At the outer end of one outrigger, a tube, a guard post and a leg strut meet, and a safety plug must be within reach from outside. The datum is where the post's axis crosses the level tube's axis. The tube, 12 mm outside and 10 mm inside, ends 7 mm inboard. The upright post is a 6 mm tube; its foot is cut at 30 degrees, rising outward, with its middle 7 mm above the datum. The 4.5 mm strut starts 10 mm below and leans 4.5 degrees inward as it descends, pushing up with 95 N in a hard landing. The plug's socket is 7 mm in diameter and 9 mm long behind a 9 mm flange, faces straight outward, and its two-core lead comes through the tube. Forty a year are needed, for outdoor use.

Four parts meet round one point in one piece, and only 40 are made a year. Sintered PA12 gives that shape without a tool.

The body is a 15 mm round sleeve that takes the tube 13 mm deep. Its nose runs 6.5 mm past the datum and holds the arming socket in a 7.2 mm bore. That bore breaks through into the tube's seat, so the lead comes straight from the tube.

The post's socket has the same 30 degree floor as the post's foot, which sets the post's angle without a jig. At its lowest the floor leaves 1.6 mm above the arming bore. The strut sits 15 mm deep in a cone that tapers from 11 to 7.8 mm; 95 N over 212 mm² of bond is 0.45 MPa.

The part in build123d (millimetres):

```python
"""Arming fitting. The tip fitting whose nose takes the arming socket."""

from build123d import *

REACH = 365  # mast to post
SLIP = 0.2  # play of a sintered socket on what it takes
LEAD_IN = 0.3
ARM_D = 12
ARM_END = REACH - 7
FITTING_D = ARM_D + 3
TIP_SLEEVE = 20
TIP_NOSE = 6.5
ARMING_D = 7
STRUT_D, STRUT_BOSS_D, STRUT_ROOT_D, STRUT_START, STRUT_BOSS_L = 4.5, 7.8, 11, 10, 25
OUTER_LEAN = 4.5
POST_D = 6
POST_START = 7
POST_BOSS_D = 8.6
POST_SEAT = 10
POST_MITRE = 30  # the post's foot is cut aslant, which clocks it in its socket
FOOTED = (Align.CENTER, Align.CENTER, Align.MIN)
X = Vector(1, 0, 0)
Z = Vector(0, 0, 1)


def peg(at, along, d, length, mode=Mode.ADD):
    with Locations(Plane(at, z_dir=along)):
        Cylinder(d / 2, length, align=FOOTED, mode=mode)


def bore(at, along, d, depth):
    peg(at, along, d, depth, Mode.SUBTRACT)


def mouth(at, along, d, size=LEAD_IN):
    """The lead-in chamfer of a hole that starts at this place."""
    with Locations(Plane(at, z_dir=along)):
        Cone(d / 2 + size, d / 2, size, align=FOOTED, mode=Mode.SUBTRACT)


def socket_for(at, along, d, depth):
    """A sintered socket for a tube or rod of diameter d, with its lead-in."""
    bore(at, along, d + SLIP, depth)
    mouth(at, along, d + SLIP)


OUTER_WAY = (-Z).rotate(Axis.Y, OUTER_LEAN)


def mitred(d, length):
    """A rod whose lower end is cut aslant through the origin."""
    with BuildPart() as part:
        peg(-Z * d, Z, d, length + d)
        split(bisect_by=Plane((0, 0, 0), z_dir=Z.rotate(Axis.Y, -POST_MITRE)))
    return part.part


def strut_boss(along):
    with Locations(Plane((0, 0, 0), z_dir=along)):
        Cone(STRUT_ROOT_D / 2, STRUT_BOSS_D / 2, STRUT_BOSS_L, align=FOOTED)


def strut_socket(along):
    socket_for(along * STRUT_BOSS_L, -along, STRUT_D, STRUT_BOSS_L - STRUT_START)


def tip_fitting_body():
    sleeve, post_boss = TIP_SLEEVE, POST_START + POST_SEAT
    with BuildPart() as part:
        peg(-X * sleeve, X, FITTING_D, sleeve + TIP_NOSE)
        fillet(part.edges().sort_by(Axis.X)[-1], 2)
        peg((0, 0, 0), Z, POST_BOSS_D, post_boss)
        strut_boss(OUTER_WAY)
        socket_for(-X * sleeve, X, ARM_D, sleeve + ARM_END - REACH)
        add(Pos(0, 0, POST_START) * mitred(POST_D + SLIP, post_boss), mode=Mode.SUBTRACT)
        mouth(Z * post_boss, -Z, POST_D + SLIP)
        strut_socket(OUTER_WAY)
    return part.part


with BuildPart() as part:
    add(tip_fitting_body())
    socket_for(X * TIP_NOSE, -X, ARMING_D, TIP_SLEEVE)

result = part.part
```
